- Half of a toy robot's closed fist, on the side toward its body.
- Datum: the forearm's front face and the centre of its wrist opening; depths from the fist's seam, in mm.
- Opening: 6.2 high and 5.8 wide in a wall 1.8 thick. Behind the wall, the space is free to 4.0 behind the front face. The fist is laid in before the forearm is closed, and must not come out or turn.
- Other half: meets this one on the seam, which splits the opening down its middle. Its top edge has half of a socket, 7.0 to 12.4 ahead and 2.3 deep, which this half completes.
- The robot's thigh comes to 12 from the seam on this side.
- Pull 67 N on the whole fist; 20 N sideways at its end; drops from 0.9 m.
- Needed: 100,000 a year.

The forearm closes round the wrist, so the fist can hold itself in by shape. A rectangular neck, 6 mm high and 2.8 mm deep in this half, fits the opening and can't turn. Behind the wall it ends in a flange 1.4 mm larger all round and 1.45 mm thick.

This half takes about 34 N of the pull. The flange's root is 11.6 mm long, so shear is 34/(11.6 × 1.45) = 2 MPa.

The neck is hollow, which keeps its walls near those of the fist and avoids sinks. With the other half cemented on, 20 N at 18 mm bends it at about 13 MPa.

Four ridged bands form the fingers, and a short pad the root of the thumb. They stand at most 9.2 mm from the seam, clear of the thigh. The inside follows a smoother curve: the wall is 1.8 mm at the grooves, about 2.5 mm under the fingers and about 3 mm at the thumb, where slight sinks may show. ABS moulds this detail in one pull, bonds well with cement, and survives drops.

CAD program (CadQuery, mm):

```python
"""Fist inner. The origin is on the elbow's axis, in the fist's seam; x runs from the seam toward the robot's body, and z is up.
The half is drawn toward +y, then mirrored, so that it points to -y: the forearm's front face is at y = -33.6, the centre of its wrist opening at z = 2.5."""

import math
import cadquery as cq

WALL = 1.8
DRAFT = 1
FIST_ROWS = [(-6.8, 34.8, 48.6, 7, 3), (-5.4, 34, 50.2, 8.2, 3), (-3.2, 34, 50.6, 8.5, 3), (-2.6, 34, 50.1, 8.1, 3), (-2, 34, 51, 8.8, 3), (1, 34, 51.2, 9, 3), (1.6, 34, 50.7, 8.5, 3),
             (2.2, 34, 51.5, 9.1, 3), (5.2, 34, 51.6, 9.2, 3), (5.8, 34, 51, 8.7, 3), (6.4, 34, 51.7, 9.2, 3), (8.6, 34, 51.4, 9, 3), (10, 34.4, 50, 7.8, 3)]  # four fingers, one over the other
THUMB = [(34.6, 6), (41, 6.6), (41, 11.4), (34.6, 10.8)]
FIST_SOCKET = (40.6, 46, 2.3)
WRIST, WRIST_HIGH = (-0.5, 5.5), 2.8


def tan(degrees):
    return math.tan(math.radians(degrees))


def running(lengths):
    """The running total, from 0."""
    run = [0]
    for length in lengths:
        run.append(run[-1] + length)
    return run


def pad(a0, a1, b0, b1, top, base=0, taper=DRAFT):
    """A drafted rectangular pad over the seam, from base to top."""
    return (
        cq.Workplane("YZ", origin=(base, (a0 + a1) / 2, (b0 + b1) / 2))
        .rect(a1 - a0, b1 - b0)
        .extrude(top - base, taper=taper)
    )


def thumb_section(height, by):
    """The thumb's outline at a height, inset, its corners rounded."""
    (a0, b0), (a1, b1), (_, b2), (_, b3) = THUMB
    slope = (b1 - b0) / (a1 - a0)
    along, across = by * slope, by * math.hypot(1, slope)
    points = [
        (a0 + by, b0 + along + across),
        (a1 - by, b1 - along + across),
        (a1 - by, b2 - along - across),
        (a0 + by, b3 + along - across),
    ]
    sketch = cq.Sketch().polygon([*points, points[0]]).vertices().fillet(max(1 - by, 0.25)).reset()
    return sketch.moved(cq.Location((0, 0, height)))


def eased(rows, count=22):
    """Rows at even steps, on curves that pass through the given ones without overshoot."""
    steps = [math.hypot(b[0] - a[0], max(abs(v - u) for u, v in zip(a[1:4], b[1:4]))) for a, b in zip(rows, rows[1:])]
    rates = [[(v - u) / h for u, v in zip(a, b)] for a, b, h in zip(rows, rows[1:], steps)]
    slopes = [rates[0], *([2 * p * q / (p + q) if p * q > 0 else 0 for p, q in zip(a, b)] for a, b in zip(rates, rates[1:])), rates[-1]]
    run, out = running(steps), []
    for i in range(count):
        s = run[-1] * i / (count - 1)
        k = max(j for j in range(len(steps)) if run[j] <= s)
        t, h = (s - run[k]) / steps[k], steps[k]
        out.append([(1 - t) ** 2 * ((1 + 2 * t) * a + t * h * p) + t * t * ((3 - 2 * t) * b + (t - 1) * h * q)
                    for a, b, p, q in zip(rows[k], rows[k + 1], slopes[k], slopes[k + 1])])
    return out


def arch(row, place):
    """One section of a half body: a superellipse that leans in from the parting."""
    s, a0, a1, high, full = row
    mid, half, lean = (a0 + a1) / 2, (a1 - a0) / 2, high * tan(2 * DRAFT)
    fine = []
    for k in range(201):
        c, rise = math.cos(k * math.pi / 200), math.sin(k * math.pi / 200) ** (2 / full) if 0 < k < 200 else 0
        fine.append(place(s, mid + (half - lean * rise) * math.copysign(abs(c) ** (2 / full), c), high * rise))
    run = running((b - a).Length for a, b in zip(fine, fine[1:]))
    points = [fine[0]]
    for k in range(1, 12):
        d = run[-1] * k / 12
        i = max(j for j in range(200) if run[j] <= d)
        points.append(fine[i] + (fine[i + 1] - fine[i]) * ((d - run[i]) / (run[i + 1] - run[i])))
    points.append(fine[-1])
    ways = [(place(s, -lean, way * high) - place(s, 0, 0)).normalized() * (run[-1] / 12) for way in (1, -1)]
    curve = cq.Edge.makeSpline(points, tangents=ways, parameters=list(range(13)), scale=False)
    return cq.Wire.assembleEdges([curve, cq.Edge.makeLine(fine[-1], fine[0])])


def hull(rows, wall=0, ruled=False):
    """Half a sculpted body over the seam, lofted along z; its flat ends get draft.
    With wall: the room inside it, which reaches 1 past the parting."""
    if wall:
        def thick(k, i):
            before, after = rows[max(k - 1, 0)], rows[min(k + 1, len(rows) - 1)]
            return wall * min(math.hypot(1, (after[i] - before[i]) / (after[0] - before[0])), 1.6)

        low, high = rows[0][0] + wall, rows[-1][0] - wall
        rows = [(min(max(r[0], low), high), r[1] + thick(k, 1), r[2] - thick(k, 2), r[3] - thick(k, 3) + 1, r[4])
                for k, r in enumerate(rows) if k in (0, len(rows) - 1) or low + 0.5 < r[0] < high - 0.5]
    middle, span = (rows[0][0] + rows[-1][0]) / 2, (rows[-1][0] - rows[0][0]) / 2
    parting = -1 if wall else 0

    def place(s, a, h):
        return cq.Vector(h + parting, a, s - (s - middle) / span * h * tan(DRAFT))

    sections = [arch(row, place) for row in (rows if ruled else eased(rows))]
    return cq.Workplane(obj=cq.Solid.makeLoft(sections, ruled))


front, (low, high), (a, b, half) = 33.6, WRIST, FIST_SOCKET
smooth = [FIST_ROWS[0], FIST_ROWS[3], FIST_ROWS[9], FIST_ROWS[-1]]

# the thumb's pad, its edge chamfered
top, edge, taper = 4.6, 1, 2
thumb = (
    cq.Workplane("YZ")
    .placeSketch(
        thumb_section(0, 0),
        thumb_section(top - edge, (top - edge) * tan(taper)),
        thumb_section(top, top * tan(taper) + edge),
    )
    .loft(ruled=True)
)

# the wrist has a flange inside the forearm
outside = (
    hull(FIST_ROWS, ruled=True)
    .union(pad(front - WALL - 1, front + 3, low, high, WRIST_HIGH, taper=0))
    .union(pad(front - WALL - 1.6, front - WALL - 0.15, low - 1.4, high + 1.4, WRIST_HIGH + 1.4))
    .union(thumb)
)

inside = (
    hull(smooth, WALL)
    .union(pad(a, b, 6, 12, half, -1))
    .union(pad(front - WALL - 2, front + 4, low + 1.4, high - 1.4, WRIST_HIGH - 1.2, -1))
)

result = outside.cut(inside).mirror("XZ")
```
